Inside the plastic nose tray of a spray drone, this bracket carries the front left landing leg to the metal frame; 2,000 a year are needed, and as many of its mirror image. Measured from the middle of four M5 screws (±12 mm across, ±14 mm up) on the frame's upright face, the tray's floor lies 30 mm below and falls away forward at 11°, and three M4 screws go down through it into the leg's mount, at 87 mm forward and 12 outboard, 46 forward and 14 outboard, and 52 forward and 9 inboard. A canopy screw, M4, comes from above 9 mm forward at a height of 23 mm, a boss of the tray reaches up to 2 mm past the frame's face below the frame tube, and a landing pushes 220 N straight up at a foot up to 85 mm ahead of that face and 51 mm outboard of the screws' middle.

The landing load tries to bend the bracket shut: 220 N × 85 mm = 19 N m. Over screw rows 28 mm apart that is 0.7 kN, shared by the two lower M5 screws, so the plastic floor never has to bend. It also twists the bracket, by 220 N × 51 mm = 11 N m at most. The four screws, 18 mm from their middle, take that as 0.15 kN each across, and the foot alone as 3.4 × 11 N m / (38 mm × (7 mm)²) = 20 MPa of shear, which 6061-T6 bears easily.

The shape is an angle: a 6 mm back on the frame, a 7 mm foot on the tray, and an upright web between them that takes the bending. It is 38 mm wide, enough to surround the leg's screws. I forge it in 6061-T6 and keep the forging symmetrical, so that one pair of dies serves both hands and only the drilling differs. The dies open at a slant, which leaves back and sole flat as forged. The web has 3 degrees of draft and 2 mm radii at its roots.

A boss at the top gives the canopy's M4 screw 13 mm of thread. The heel steps back 2 mm to clear the tray's boss.

The model, in CadQuery:

```python
"""Front left bracket.

The nose points to -x, outboard is -y, and z counts up from the ground. The middle
of the four M5 screws on the frame's face lies at (-158, 0, 371.5).
"""

import math
import cadquery as cq


def sin(degrees):
    return math.sin(math.radians(degrees))


def cos(degrees):
    return math.cos(math.radians(degrees))


def tan(degrees):
    return math.tan(math.radians(degrees))


FAR = 600
CLEARANCE = {4: 4.5, 5: 5.5}
PITCH = {4: 0.7}
SLOPE = 11
FRAME_Z = 401
RING_X = 138
BEAM_H = 50
CROSS_W = 20
CROSS_WALL = 2
CROSS_RISE = 29.5  # from the frame's middle down to that of its front tube
CROSS_X = RING_X + CROSS_W
CORNER_H = 56
CROSS_DOWELS = (94, 118)
JOINT_ROWS = (-14, 14)
TAP_DEPTH, DRILL_DEPTH = 13, 17
SKID_D = 22
TRACK, SPLAY, RAKE = 314, 8, 20
SKID_CORNER = (-312, 76)
MOUNT_SCREWS, MOUNT_SCREW_R = (0, 142, -142), 19
BRACKET_Y, BRACKET_W, BRACKET_WEB, BRACKET_R = 106, 38, 4.5, 2
BRACKET_WALL, BRACKET_FOOT, BRACKET_HEEL, BRACKET_HEAD, BRACKET_BOSS = 6, 7, 2, 16, 9
BRACKET_PULL, BRACKET_DRAFT, BRACKET_TAPER = 30, 3, 0.4  # the dies open at a slant, so that back and sole are flat as forged
BRACKET_TOE = 251
TRAY_WALL = 3
RIM = CORNER_H / 2
CANOPY_SCREW_X = -167
CROSS_Z = FRAME_Z - CROSS_RISE
CROSS_BOTTOM = CROSS_Z - BEAM_H / 2
BRACKET_TOP = CROSS_Z + BEAM_H / 2 - CROSS_WALL


def over_leg(x, by=0):
    """The point (x, z) that lies by over the tray's floor at a leg."""
    return (x, FRAME_Z + (by - RIM) / cos(SLOPE) + x * tan(SLOPE))


def bracket_face(wall=0, foot=0):
    """The line of a bracket's back and sole from its top to its toe, or of the faces so far inside them."""
    x = -CROSS_X - wall
    return [(x, BRACKET_TOP), over_leg(x, foot), over_leg(-BRACKET_TOE, foot)]


def loft(*sections):
    wires = [cq.Wire.makePolygon([cq.Vector(*p) for p in points], close=True) for points in sections]
    return cq.Workplane(obj=cq.Solid.makeLoft(wires, True))


outer, inner, half = bracket_face(), bracket_face(BRACKET_WALL, BRACKET_FOOT), BRACKET_W / 2

# back and sole
part = loft(*[
    [(x0, -half, z0), (x0, half, z0), (x1, half - BRACKET_TAPER, z1), (x1, BRACKET_TAPER - half, z1)]
    for (x0, z0), (x1, z1) in zip(outer, inner)
])
corner = (inner[1][0], 0, inner[1][1])
part = part.edges(cq.selectors.NearestToPointSelector(corner)).fillet(1.5 * BRACKET_R)

# web, drafted to both sides from its ridge
toe = over_leg(3 - BRACKET_TOE, BRACKET_FOOT - 1)
head = (-CROSS_X - BRACKET_WALL + 1, BRACKET_TOP - 2)
ridge = [cq.Vector(x, 0, z) for x, z in (toe, head)]
middle = (ridge[0] + ridge[1]) * 0.5
high = BRACKET_WEB / 2 - BRACKET_WEB * tan(BRACKET_DRAFT)
low = BRACKET_WEB / 2 + BEAM_H * tan(BRACKET_DRAFT)
wedge = (
    cq.Workplane(cq.Plane(origin=ridge[0], xDir=(0, 1, 0), normal=ridge[1] - ridge[0]))
    .polyline([(-high, BRACKET_WEB), (high, BRACKET_WEB), (low, -BEAM_H), (-low, -BEAM_H)])
    .close()
    .extrude(FAR, both=True)
)
web = (
    cq.Workplane("XZ")
    .polyline([bracket_face(BRACKET_WALL - 1, 1)[1], over_leg(3 - BRACKET_TOE, 1), toe, head])
    .close()
    .extrude(half / 2, both=True)
    .intersect(wedge)
    .edges()
    .filter(lambda e: (e.Center() - middle).Length < BRACKET_WEB)
    .fillet(BRACKET_WEB / 3)
)


def at_web_root(edge):
    """Whether an edge belongs to the loop in which the web meets back and sole."""
    box = edge.BoundingBox()
    return max(-box.ymin, box.ymax) < BRACKET_W / 4 and edge.Length() < BRACKET_TOE - CROSS_X


part = part.union(web).edges().filter(at_web_root).fillet(BRACKET_R)

# boss for the screw of the canopy
drop = 2.5 * BRACKET_HEAD
x0, x1, y = -CROSS_X - BRACKET_HEAD, -CROSS_X - 1, BRACKET_BOSS / 2
x2, y2, z2 = x0 + drop * tan(BRACKET_PULL / 2), y + drop * tan(BRACKET_DRAFT), BRACKET_TOP - drop
part = part.union(loft(
    [(x0, -y, BRACKET_TOP), (x1, -y, BRACKET_TOP), (x1, y, BRACKET_TOP), (x0, y, BRACKET_TOP)],
    [(x2, -y2, z2), (x1, -y2, z2), (x1, y2, z2), (x2, y2, z2)],
))

# the heel steps clear of the tray's boss
heel = (
    cq.Workplane("XZ")
    .polyline([
        (-CROSS_X - BRACKET_HEEL, CROSS_BOTTOM),
        (-CROSS_X + BRACKET_HEEL, CROSS_BOTTOM + 2 * BRACKET_HEEL),
        (-CROSS_X + BRACKET_HEEL, outer[-1][1]),
        (-CROSS_X - BRACKET_HEEL, outer[-1][1]),
    ])
    .close()
    .extrude(BRACKET_W, both=True)
)
part = part.cut(heel)

# through holes for the frame's M5 screws
frame_holes = (
    cq.Workplane("YZ", origin=(1 - CROSS_X, 0, CROSS_Z))
    .pushPoints([(BRACKET_Y - y, z) for y in CROSS_DOWELS for z in JOINT_ROWS])
    .circle(CLEARANCE[5] / 2)
    .extrude(-BRACKET_WALL - 2)
)

# through holes for the M4 screws of the leg's mount, placed about the leg's axis
up = cq.Vector(-sin(SLOPE), 0, cos(SLOPE))
seat = cq.Vector(0, 0, FRAME_Z) - up * (RIM + TRAY_WALL)
leg = cq.Vector(sin(RAKE), cos(RAKE) * sin(SPLAY), cos(RAKE) * cos(SPLAY))
skid = cq.Vector(
    SKID_CORNER[0],
    SKID_CORNER[1] * sin(SPLAY) - TRACK / 2,
    SKID_CORNER[1] * cos(SPLAY) + SKID_D / 2,
)
lean = leg.dot(up)
on_leg = skid + leg * ((seat - skid).dot(up) / lean)
mount_holes = (
    cq.Workplane(cq.Plane(
        origin=on_leg + cq.Vector(0, BRACKET_Y, 0) + up * (TRAY_WALL - 1),
        xDir=up * lean - leg,
        normal=up,
    ))
    .pushPoints([(MOUNT_SCREW_R * cos(angle) / lean, MOUNT_SCREW_R * sin(angle)) for angle in MOUNT_SCREWS])
    .circle(CLEARANCE[4] / 2)
    .extrude(BRACKET_FOOT + 2)
)
part = part.cut(frame_holes).cut(mount_holes)

# blind M4 thread for the canopy
for d, depth in ((4, TAP_DEPTH), (4 - PITCH[4], DRILL_DEPTH)):
    part = part.cut(
        cq.Workplane("XY", origin=(CANOPY_SCREW_X, 0, BRACKET_TOP + 1)).circle(d / 2).extrude(-depth - 1)
    )

result = part
```
